A housing at the top left corner of an incubator's door carries the upper end of the door handle. Datum: the handle's upright pivot, at the middle of its height.

- The door's face is 8 mm behind the pivot, its top edge 13 mm above and its left edge 92.5 mm to the left. The panel over the door begins 23 mm above.
- The handle's arm has a hub 23.4 mm high. It turns by 14 degrees on a 5 mm pin, 30 mm long, that is pressed into the hub.
- A steel hook, 3 mm thick, turns with the arm and passes back into the door. At rest its spring presses it forward, 20 mm to the right of the pivot, against a stop 10.5 mm behind it.
- Screws of 3.5 x 13 mm come from inside the door, 66 mm left and 41 mm right of the pivot. Their threads may begin 36 mm behind it.
- A hard pull puts 100 N on the pin.

It is seen, gripped and wiped with ethanol; 3,000 a year.

Pivot, hook stop, screw posts and a visible cover in one piece call for an injection moulding. Glass-filled nylon is stiff, and lets a steel pin turn in it without a bush.

The arm's hub sits between two cheeks about 4 mm thick, in a housing 32 mm high. The pin runs in 5.1 mm holes and ends 1 mm inside each face. That leaves it 3 mm to bear on in each cheek, so a 100 N pull presses on them with 50 / (5 x 3) = 3.3 MPa.

Only the middle stands out to cover the pivot. To either side the housing is a plate 4 mm thick, 138 mm long in all. A ledge runs over the door's top edge, 30 mm deep, so a downward push on the handle bears on folded steel as well as on the screws.

Two posts reach 28 mm into the door to meet the screws, so none show outside. A slot lets the hook through, and a small block beside it is the hook's stop. The thick parts beside the arm are cored from behind to keep walls even.

CAD program (CadQuery, mm):

```python
"""Upper latch cover. The latch housing: it wraps the door's corner and carries the arm between two cheeks."""

import math

import cadquery as cq

DOOR_T = 31
LATCH_Y = -8
COVER_X, COVER_H, CHEEK, COVER_POSTS = (-91, 47), 32, 4, (-66, 41)
SPRING_X = 20
SPUR = (10.5, 16)
BOTH = (-1, 1)


def slab(x, y, z):
    """A box between two values of each of x, y and z."""
    size = [abs(b - a) for a, b in (x, y, z)]
    return cq.Workplane("XY", origin=(min(x), min(y), min(z))).box(*size, centered=False)


def drafted(plane, origin, w, h, depth, draft=1):
    """A block of w x h on plane, which narrows as it leaves the plane."""
    inset = depth * math.tan(math.radians(draft))
    return (
        cq.Workplane(plane, origin=origin)
        .rect(w, h)
        .workplane(offset=depth)
        .rect(w - 2 * inset, h - 2 * inset)
        .loft(ruled=True)
    )


def blend(*levels):
    """A ruled solid through outlines, each (y, points), with the points in x and z."""
    wires = [cq.Wire.makePolygon([cq.Vector(x, y, z) for x, z in points], close=True) for y, points in levels]
    return cq.Workplane(obj=cq.Solid.makeLoft(wires, True))


def hook_slot():
    return drafted("XZ", (0.8, -LATCH_Y, 0), 25.6, 4.9, 2.4, 3)


skin, (left, right) = -LATCH_Y, COVER_X
middle = (left + right) / 2

plan = (
    cq.Workplane("XY")
    .polyline([(left, skin), (left, 4), (-22, 4), (-10, -11.5), (10, -11.5), (25, 4), (right, 4), (right, skin)])
    .close()
    .extrude(COVER_H, both=True)
    .edges("|Z")
    .edges(cq.selectors.BoxSelector((-30, -20, -COVER_H), (30, 20, COVER_H)))
    .fillet(11)
)
outline = cq.Sketch().rect(right - left, COVER_H).vertices().fillet(2)
cover = (
    cq.Workplane("XZ", origin=(middle, skin, 0))
    .placeSketch(outline)
    .extrude(20, taper=1)
    .intersect(plan)
    .cut(drafted("XZ", (-2.3, skin - 1.1, 0), 28.4, COVER_H - 2 * CHEEK - 0.2, 22, -0.5))
    .cut(hook_slot())
)

for s in BOTH:  # cored out from behind
    cover = cover.cut(
        blend(
            *[
                (y, [(14.4 + d, s * (3 + d)), (x, s * (3 + d)), (x, s * (12.9 - d)), (14.4 + d, s * (12.9 - d))])
                for y, x, d in ((skin, 22, 0), (5, 21.9, 0.1), (-2.5, 16, 0.2))
            ]
        )
    )

cover = cover.union(drafted("ZX", (middle, skin, 14.55), 2.9, right - left - 2, DOOR_T - 1, 0.5))
cover = cover.union(slab((SPRING_X - 4, SPRING_X + 4), (skin, SPUR[0]), (-1.5, 1.5)))  # the hook's rest

for x in COVER_POSTS:
    foot, up = cq.Vector(x, skin, 0), cq.Vector(0, 1, 0)
    post = cq.Workplane(obj=cq.Solid.makeCone(3.9, 3.6, DOOR_T - 3, foot, up))
    bore = cq.Workplane(obj=cq.Solid.makeCone(1.2, 1.5, DOOR_T - 3, foot, up))
    cover = cover.union(post.cut(bore))

# the pin's hole runs through both cheeks
cover = cover.cut(cq.Workplane("XY").circle(5.1 / 2).extrude(COVER_H, both=True))

result = cover
```
